A steep cleated belt lifts copper cups out of a hopper. The heap pushes the belt inward with about 500 N, mostly near the bottom, at up to 9 kPa. Design the support behind the loaded run.

Datum: the lower pulley's axis; z runs up the belt, y across it, x away from the loaded side. The belt's inner face lies at x = −60. Two guide ribs stand on that face, their inner sides at y = ±82.5. The pulleys are 120 mm across and 1,650 mm apart, and the lower one moves ±10 mm for tensioning. Side plates stand at y = ±98, with 6.6 mm holes at x = −34 and z = 150, 600, 1,050 and 1,500. Cross bars begin at x = 25.

The belt rubs on it at 0.16 m/s. We make one a year.

The support needs a smooth face toward the belt and stiffness over a long run, which a folded channel gives in one piece. I use 3 mm stainless 304, because the belt would soon wear paint away and the bare steel would rust.

The face is 162 mm wide and lies at x = −59.5, half a millimetre behind the belt. It passes between the ribs with 1.5 mm on each side. Under 9 kPa the web, 156 mm between flanges, sees 0.009 × 156² / 8 = 27 N mm per mm of length, or 18 MPa.

The flanges reach back to x = −20, clear of the cross bars. Each has four 9.1 mm holes for M6 rivet nuts in line with the side plates' holes, because the inside can't be reached with a spanner once built. A 17 mm spacer on each screw fills the gap between the flange, at y = ±81, and the side plate.

The bed is 1,450 mm long, from z = 100 to 1,550. That leaves 30 mm to the lower pulley at its highest setting.

The lower edge is rounded to 2 mm on its outside, and polished. The heap bows the belt inward between the pulley and the bed, so the rising belt runs on to this edge, and a square one would shave it.

The model, in CadQuery:

```python
"""Slider bed. It backs the loaded run of the belt."""

import cadquery as cq

RIVET_NUT = {4: (6, 8), 6: (9, 12), 8: (11, 15)}  # hole, and length when set
CENTRES = 1650
DRUM_D = 120
DRUM_L = 164
BED_SCREW_X = -34
BED_SCREW_Z = (150, 600, 1050, 1500)
SLIDER_T = 3
SLIDER_Y = DRUM_L / 2 - 1
SLIDER_EDGE_R = 2


def channel(x, length, width, height, radius):
    """A block from x towards +x, with its two upright edges at x rounded."""
    return (
        cq.Workplane("XY", origin=(x, 0, 100))
        .box(length, width, height, centered=(False, True, False))
        .edges("|Z and <X")
        .fillet(radius)
    )


face, lip = 0.5 - DRUM_D / 2, BED_SCREW_X + 14
outside = channel(face, lip - face, 2 * SLIDER_Y, CENTRES - 200, 2 * SLIDER_T)
inside = channel(face + SLIDER_T, lip - face, 2 * (SLIDER_Y - SLIDER_T), CENTRES - 200, SLIDER_T)

nut_holes = (
    cq.Workplane("XZ", origin=(0, SLIDER_Y, 0))
    .pushPoints([(BED_SCREW_X, z) for z in BED_SCREW_Z])
    .circle((RIVET_NUT[6][0] + 0.1) / 2)
    .extrude(2 * SLIDER_Y)
)

part = outside.cut(inside).cut(nut_holes)
part = part.edges("<Z").edges("<X").fillet(SLIDER_EDGE_R)  # the rising belt runs on to this edge; polished

result = part
```
